The supply terminals of a distribution board's main switch stay live when it is off. This part covers them and their lugs, and keeps the three phases apart. Measure from the mounting pan's face, the switch's centre line and, downwards, its lower end.

- Switch: 105 mm wide, 70 high; a higher nose starts 35.5 up from the end.
- Terminals: at 0 and ±35, faces 30 above the pan, in recesses running 21 up from the end.
- Lugs, for cables to 120 mm²: reach 60 down.
- Insulating angle on the pan: 106 long, 25 high, from 46.5 to 71.5 down.
- M4 threads: at ±64, 37.5 down.
- Pan's flat: ends 84 down.
- Inner cover: 80.8 above the pan.

Cables arrive from below and are bolted on first. Each entry stays shut until it is used. Expect 415 V, about 52 °C and a push by hand. We build 3,000 boards a year, with one each.

One hood covers all three terminals. It is injection moulded in flame-retardant polycarbonate with 2.5 mm walls. It laps the switch by 26 mm at the pan and 22 at the top, so the 21 mm recesses are shut. It reaches 75 mm down, which leaves about 12 mm past the lugs. Its ceiling clears the switch by 0.5 mm.

Two barriers hang between the phases to 26 mm above the pan. That is 4 mm below the terminal faces and 1 mm above the insulating angle.

The three entries, 22 x 51, start at the pan, so the opened hood can be lowered over bolted cables. A 1.8 mm knock-out shuts each one. It stands 1.4 mm proud of the wall and joins it through only 0.4 mm, which tears. At its foot it also joins a toe 2.5 mm high, which the installer snips first. Because the knock-outs stand proud, core and cavity form these thin joints without slides.

The part in FreeCAD (millimetres):

```python
"""Supply shroud."""

import math

import FreeCAD as App
import Part
from FreeCAD import Vector

WALL = 2.5
CORNER_R = WALL / 2
PHASE_PITCH = 35
PHASES = (-PHASE_PITCH, 0, PHASE_PITCH)
SHROUD_W = 114
SHROUD_LAP = 26
SHROUD_H = 73
EAR = 14
SUPPLY_END, ENTRY = 75, (22, 51)  # covers narrow-palm lugs to 120 mm2, which reach 70 from their bolts
KNOCKOUT_T, KNOCKOUT_BACK = 1.8, SUPPLY_END - 0.4
SILL_H = 25
SIDES = (-1, 1)


def drafted(width, length, z0, z1, at=(0, 0), draft=1):
    """A block that narrows from z0 to z1."""
    x, y, h = width / 2, length / 2, abs(z1 - z0)
    d = h * math.tan(math.radians(draft))
    # the wedge narrows along +y, so it is turned to stand or hang along z
    block = Part.makeWedge(-x, 0, -y, -y + d, -x + d, x, h, y, y - d, x - d)
    block = block.rotated(Vector(0, 0, 0), Vector(1, 0, 0), 90 if z1 > z0 else -90)
    return block.translated(Vector(at[0], at[1], z0))


def hood_block(width, start, end, height, inset):
    """The outside of a hood or, inset by a wall, its inside. The open side leans back."""
    block = drafted(width - 2 * inset, 4 * end, 0, height - inset, at=(0, -end - inset))
    block = block.makeFillet(CORNER_R + WALL - inset, [e for e in block.Edges if e.CenterOfMass.z > WALL])
    return block.common(drafted(2 * width, 4 * end, 0, height, at=(0, start + 2 * end), draft=3)).removeSplitter()


def hood(width, start, end, height, barriers):
    """A moulded hood on two ears, open at y = start and shut at y = end. Its phase barriers hang down to the height barriers."""
    room = hood_block(width, start, end, height, WALL)
    room = room.cut([drafted(3.2, 2 * end, height - WALL, barriers, at=(s * PHASE_PITCH / 2, end + 0.3)) for s in SIDES])
    room = room.removeSplitter()
    end_wall = max(room.Faces, key=lambda f: f.CenterOfMass.y)
    roof = max(room.Faces, key=lambda f: f.CenterOfMass.z)
    roots = end_wall.Edges + roof.Edges
    room = room.makeFillet(CORNER_R, [e for e in roots if 0.5 < abs(abs(e.CenterOfMass.x) - PHASE_PITCH / 2) < WALL])

    ears = Part.makeBox(width + 2 * EAR, 12, WALL, Vector(-width / 2 - EAR, end / 2 - 6, 0))
    ears = ears.makeFillet(3, [e for e in ears.Edges if abs(e.Length - WALL) < 0.001])
    ears = ears.cut([Part.makeCylinder(4.8 / 2, WALL, Vector(s * (width + EAR) / 2, end / 2, 0)) for s in SIDES])

    part = hood_block(width, start, end, height, 0).fuse(ears).removeSplitter()
    # where the ears meet the sides
    inner = [
        e for e in part.Edges
        if abs(e.CenterOfMass.z - WALL) < 0.001 and abs(abs(e.CenterOfMass.x) - width / 2) < 0.1
    ]
    part = part.makeFillet(CORNER_R, inner)
    return part.cut(room).removeSplitter()


def entries(end):
    """A block in each cable entry, from inside the supply shroud to y = end."""
    blocks = Part.makeCompound([drafted(ENTRY[0], 20, 0, ENTRY[1], at=(x, SUPPLY_END)) for x in PHASES])
    return blocks.common(drafted(2 * SHROUD_W, 2 * end, 0, SHROUD_H))


shroud = hood(SHROUD_W, -SHROUD_LAP, SUPPLY_END, SHROUD_H, barriers=SILL_H + 1)
toe = drafted(SHROUD_W - 10, WALL, 0, WALL, at=(0, KNOCKOUT_BACK + KNOCKOUT_T - WALL / 2))  # a toe under the end wall
shroud = shroud.fuse(toe).removeSplitter()
shroud = shroud.fuse(entries(KNOCKOUT_BACK + KNOCKOUT_T)).removeSplitter()
shroud = shroud.cut(entries(KNOCKOUT_BACK)).removeSplitter()

result = shroud
Part.show(result)
```
